- Function: the last wheel before a servo's output pinion, pressed on that pinion and turning with it.
- Seat: 10 teeth of module 0.4, 20 degrees, profile shift +0.4, turned down to 4.2 mm across for a length of 2.0 mm. Datum: the shoulder below them.
- Driver: hardened pinion with 11 teeth, module 0.3, shift +0.4, at 6.0 mm centres, toothed from 0.2 mm below the datum to 2.3 mm above.
- Limits: the output wheel turns 0.4 mm below the datum; another gear rests on the seat's end, 2.0 mm above.
- Stall: 0.25 N m, reversing. Speed: up to 360 rpm, greased.
- Play in this mesh reaches the steering horn divided by 3.9, and should stay below 0.15 degrees there.
- Volume: 20,000 a year.

Forty teeth fit between the axes at module 0.3, so this wheel has 29, with a shift of -0.4 to match its driver. The driver pushes with 0.25 / 0.00435, about 57 N. Even over the full 2.0 mm that the seat allows, this means some 320 MPa at the tooth roots with a form factor of 0.3. That is too much for brass, so the wheel is 42CrMo4, hobbed and then hardened.

Backlash is held to 0.035 mm. On a pitch radius of 4.35 mm that is 0.46 degrees, or 0.12 at the horn.

The hole copies the ten shortened teeth of the seat and is 0.012 mm tight across their crowns, so 0.25 N m passes through the flanks. At least 1.7 mm of steel remains between the hole and the tooth roots.

The model, in CadQuery:

```python
"""Fourth wheel."""

import math
import cadquery as cq

# module, pinion, wheel, shift, backlash
MESHES = [(0.3, 11, 31, 0.4, 0.08), *[(0.3, 11, 29, 0.4, backlash) for backlash in (0.06, 0.04, 0.035)], (0.4, 10, 39, 0.4, 0.035)]
PRESSURE_ANGLE = 20
# z, free, width, stub, bore
STAGES = {1: (22.2, 1.6, 0.8, 3.5, 1.53), 2: (20.6, 1.9, 1, 3.5, 1.53), 3: (18.4, 2.5, 1.3, 3.5, 1.53), 4: (14, 4.6, 2, 4.2, 1.52)}
STUB_PRESS = 0.012


def step(start, distance, angle):
    return start[0] + distance * math.cos(math.radians(angle)), start[1] + distance * math.sin(math.radians(angle))


def flank(module, teeth, shift, backlash=0, tip=None):
    """One involute flank from root to tip, as radii and half angles of the tooth in degrees."""
    alpha = math.radians(PRESSURE_ANGLE)
    pitch = module * teeth / 2
    base, root = pitch * math.cos(alpha), pitch + module * (shift - 1.25)
    tip = tip or pitch + module * (shift + 1)
    half = (module * (math.pi / 2 + 2 * shift * math.tan(alpha)) - backlash) / (2 * pitch) + math.tan(alpha) - alpha
    start = max(base, root)
    radii = [start + (tip - start) * (k / 4) ** 1.5 for k in range(5)]
    points = [(r, math.degrees(half - math.tan(a := math.acos(base / r)) + a)) for r in radii]
    return [(root, points[0][1])] + points if root < base - 0.02 else [(root, points[0][1])] + points[1:]


def gear_outline(module, teeth, shift, backlash=0):
    """A spur gear with its first tooth on +x."""
    side, pitch = flank(module, teeth, shift, backlash), 360 / teeth
    root, tip = side[0][0], side[-1][0]
    outline = cq.Workplane("XY").moveTo(*step((0, 0), root, -side[0][1]))
    for turn in (k * pitch for k in range(teeth)):
        rise, fall = ([step((0, 0), r, turn + way * a) for r, a in side] for way in (-1, 1))
        if len(side) > 5:
            outline = outline.lineTo(*rise[1])
        outline = (
            outline.spline(rise[-4:], includeCurrent=True)
            .threePointArc(step((0, 0), tip, turn), fall[-1])
            .spline(fall[-5:-1][::-1], includeCurrent=True)
        )
        if len(side) > 5:
            outline = outline.lineTo(*fall[0])
        outline = outline.threePointArc(step((0, 0), root, turn + pitch / 2), step((0, 0), root, turn + pitch - side[0][1]))
    return outline.close()


def stub_points(number):
    """The toothed hole of a wheel, which presses onto the turned-down teeth of its pinion; the teeth carry the torque."""
    module, pinion, _, shift, _ = MESHES[number]
    stub = STAGES[number][3]
    side = flank(module, pinion, shift, tip=(stub - STUB_PRESS) / 2)
    side[0] = (side[0][0] + 0.08, side[0][1])  # clear of the fillets at the root
    crown = [(side[-1][0], side[-1][1] * k / 2) for k in (-1, 0, 1)]  # round, as the stub is turned
    tooth = [(r, -a) for r, a in side] + crown + side[::-1]
    return [step((0, 0), r, k * 360 / pinion + a) for k in range(pinion) for r, a in tooth]


number = 4

module, _, teeth, shift, backlash = MESHES[number - 1]
width = STAGES[number][2]
stub_hole = cq.Workplane("XY").polyline(stub_points(number)).close().extrude(width)
wheel = gear_outline(module, teeth, -shift, backlash).extrude(width).cut(stub_hole)

result = wheel
```
